A small DC motor lies lengthwise in a toy's body, and your part holds its rear end. Take the motor's axis as datum.

The motor's end cap is flat, with a boss 10 mm in diameter and 2.3 mm long. The boss has a flat 4 mm below the axis. Two upright side plates, 2.5 mm thick, have their inner faces 10.6 mm either side of the axis. Each has an opening 7.5 mm high and 2.7 mm wide, centred at axis height, and its width lies along the motor, from 0.1 mm short of the end cap's flat face to 2.6 mm past it. The other end of the motor is held by someone else's part.

Loads are small: 3.5 mN·m of reaction torque at stall, and up to 15 N along the axis toward your part when the toy lands. A child assembles it by hand, without glue, and nothing may stand out beyond the side plates. 20,000 a year.

The motor's boss already has a flat, so a matching hole stops it turning without a clamp or a screw. The hole is 0.2 mm over size: 10.2 mm round, with its flat 4.1 mm below the axis. In 2.5 mm plywood the 2.3 mm boss stays within the thickness, and the cap's flat face bears on the wood.

The plate is laser cut, 21.2 mm wide between the side plates and 15 mm high. At the hole 5.8 mm of height is left. If 15 N acted at mid-span, bending would be 15 × 23.7 / 4 over 5.8 × 2.5² / 6, about 15 MPa.

A tab at each end plugs into the side plate. It is 7.6 mm high in a 7.5 mm opening, and two 0.3 mm slits let it spring by that 0.1 mm, so it holds without glue. Tabs 2.3 mm long stay under the outer face, and their corners are cut back 0.4 mm to find the opening.

The model, in build123d:

```python
"""Front plate."""

from build123d import *

PLY = 2.5  # basswood craft sheet
SLIT = 0.3  # relief cut that lets a tab spring
SLIT_DEPTH = 2.5  # past the tab's root
TAB_GRIP = 0.1  # a tab is this much wider than its mortise: all that its fingers spring, set for each batch by the kerf offset
TAB_LENGTH = PLY - 0.2  # stays under the far face of a thin sheet
TAB_LEAD = 0.4
HALF_GAP = 10.6  # centre line to the inside of a side plate
FRONT_PLATE_HEIGHT = 15
MOTOR_TAB = 7.5
MOTOR_TAB_SLITS = 3
BOSS_PLAY = 0.2
END_BOSS_D = 10
END_BOSS_FLAT = 4


def spring_tab(width, slit_pitch):
    """A tab from the origin along +y, with led-in corners, and the two slits that let it spring."""
    with BuildSketch() as tab:
        Rectangle(width + TAB_GRIP, TAB_LENGTH, align=(Align.CENTER, Align.MIN))
        chamfer(tab.vertices().group_by(Axis.Y)[-1], TAB_LEAD)
    with BuildSketch() as slits:
        with Locations((-slit_pitch / 2, -SLIT_DEPTH), (slit_pitch / 2, -SLIT_DEPTH)):
            Rectangle(SLIT, TAB_LENGTH + SLIT_DEPTH, align=(Align.CENTER, Align.MIN))
    return tab.sketch, slits.sketch


def motor_plate_outline(height):
    """A cross plate with a sprung tab into each side plate."""
    tab, slits = spring_tab(MOTOR_TAB, MOTOR_TAB_SLITS)
    tabs = [Location((side * HALF_GAP, 0), -90 * side) for side in (-1, 1)]
    with BuildSketch() as outline:
        RectangleRounded(2 * HALF_GAP, height, 0.5)
        with Locations(*tabs):
            add(tab)
        with Locations(*tabs):
            add(slits, mode=Mode.SUBTRACT)
    return outline.sketch


def end_boss_outline(play):
    """The D-shaped end boss of a frame 130 motor."""
    with BuildSketch() as outline:
        Circle((END_BOSS_D + play) / 2)
        with Locations((0, -END_BOSS_FLAT - play / 2)):
            Rectangle(END_BOSS_D, END_BOSS_D, align=(Align.CENTER, Align.MAX), mode=Mode.SUBTRACT)
    return outline.sketch


outline, seat = motor_plate_outline(FRONT_PLATE_HEIGHT), end_boss_outline(BOSS_PLAY)
with BuildPart() as plate:
    with BuildSketch():
        add(outline)
        # The flat takes the motor's reaction torque
        add(seat, mode=Mode.SUBTRACT)
    extrude(amount=PLY)

result = plate.part
```
